- Houses the sprung bolt that locks a tilting tabletop, and stops it at both ends of its stroke.
- Datum: a point on the top's underside; y to the rear, along the bolt, z away from the wood.
- Top: wood, 18 mm thick.
- Bolt at rest: 13 mm wide, z = 0.2 to 14, y = −25 to 35. It slides 7 mm to the rear.
- Its post, 14 × 9 mm with round ends, spans y = 2 to 16 and carries a thumb plate whose inner face is at z = 16.3.
- A 6 mm spring in the bolt's tail needs a seat at y = 45.
- The fixed block that the bolt enters has its face at y = −20.
- Load: 40 N on the bolt's tip at y = −20, away from the wood.
- 120 a year; no patterns or moulds.

Without a pattern a casting is out, so the case is milled from free-cutting brass bar, then tumbled and blackened.

One channel, 13.3 mm wide and 14 mm deep, holds bolt and spring, and the tabletop closes it. It is open at the front and ends at y = 45 against 5 mm of brass. Its inside corners have a 2.6 mm radius for the cutter. A slot of 21 × 9.3 mm lets the post through, and its ends give the 7 mm stroke. The roof is 2 mm thick, which keeps the case 0.3 mm below the thumb plate.

Three lugs take 4 mm wood screws: two at y = 0, 66 mm apart, and one at y = 57. The 40 N ahead of the front pair pulls it with 40 × 77/57 = 54 N, or 27 N a screw. The flange is 2.5 mm thick, enough for countersinks 1.8 mm deep.

CAD program (CadQuery, mm):

```python
"""Catch case."""

import math

import cadquery as cq

CASE_H, FLANGE_T, FLANGE_RIM, CASE_CHAMFER = 16, 2.5, 1.5, 1  # two heights, the rim's width, the chamfer
CASE_FRONT, CASE_REAR = -16, 50
CASE_SIDE = [(14, CASE_FRONT, 28), (27, -1, 11), (22.5, 11, 13), (11, 19, 14), (9, CASE_REAR, 8.5)]
LUGS, LUG_D, LUG_BLEND = [(-33, 0), (33, 0), (0, 57)], 14, 1.6
CATCH_SCREW_D = 4
CHANNEL_H, CHANNEL_END, CHANNEL_CORNER = 14, 45, 2.6
SLIDE_PLAY = 0.15
BOLT_W, BOLT_TIP = 13, -25
STROKE = 7
POST_L, POST_W, POST_Y = 14, 9, 9  # on the bolt; it runs in the case's slot, whose ends stop it


def outline(corners):
    """Straight lines between the corners, each rounded to its radius."""
    points = [cq.Vector(x, y) for x, y, _ in corners]
    path = cq.Workplane("XY")
    for i, (x, y, radius) in enumerate(corners):
        corner = points[i]
        before = (points[i - 1] - corner).normalized()
        after = (points[(i + 1) % len(points)] - corner).normalized()
        half = before.getAngle(after) / 2
        reach = radius / math.tan(half)
        start = corner + before * reach
        middle = corner + (before + after).normalized() * (radius / math.sin(half) - radius)
        end = corner + after * reach
        path = path.lineTo(start.x, start.y) if i else path.moveTo(start.x, start.y)
        path = path.threePointArc((middle.x, middle.y), (end.x, end.y))
    return path.close()


def both_sides(corners):
    """The corners and their mirror images about the y axis."""
    return [*corners, *((-c[0], *c[1:]) for c in reversed(corners))]


def clearance_hole(d):
    return round(d * 1.1, 1)


def flange():
    """The rim and the lugs, blended where they meet."""
    blank = (
        outline(both_sides(CASE_SIDE))
        .offset2D(FLANGE_RIM + LUG_BLEND)
        .extrude(-FLANGE_T)
        .pushPoints(LUGS)
        .circle(LUG_D / 2 + LUG_BLEND)
        .extrude(-FLANGE_T)
    )
    return (
        blank.faces(">Z")
        .wires()
        .toPending()
        .offset2D(-LUG_BLEND)
        .extrude(FLANGE_T, combine=False)
    )


# Channel for bolt and spring, and the slot whose ends stop the bolt
channel = (
    cq.Workplane("XY")
    .center(0, (BOLT_TIP + CHANNEL_END) / 2)
    .rect(BOLT_W + 2 * SLIDE_PLAY, CHANNEL_END - BOLT_TIP)
    .extrude(CHANNEL_H)
    .edges("|Z and >Y")
    .fillet(CHANNEL_CORNER)
)
post_slot = (
    cq.Workplane("XY")
    .center(0, POST_Y + STROKE / 2)
    .slot2D(POST_L + STROKE, POST_W + 2 * SLIDE_PLAY, 90)
    .extrude(CASE_H)
)

case = (
    outline(both_sides(CASE_SIDE))
    .extrude(CASE_H)
    .faces(">Z")
    .edges()
    .chamfer(CASE_CHAMFER)
    .union(flange())
    .cut(channel)
    .cut(post_slot)
    .copyWorkplane(cq.Workplane("XY", origin=(0, 0, FLANGE_T)))
    .pushPoints(LUGS)
    .cskHole(clearance_hole(CATCH_SCREW_D), 2 * CATCH_SCREW_D, 90)
)

result = case
```
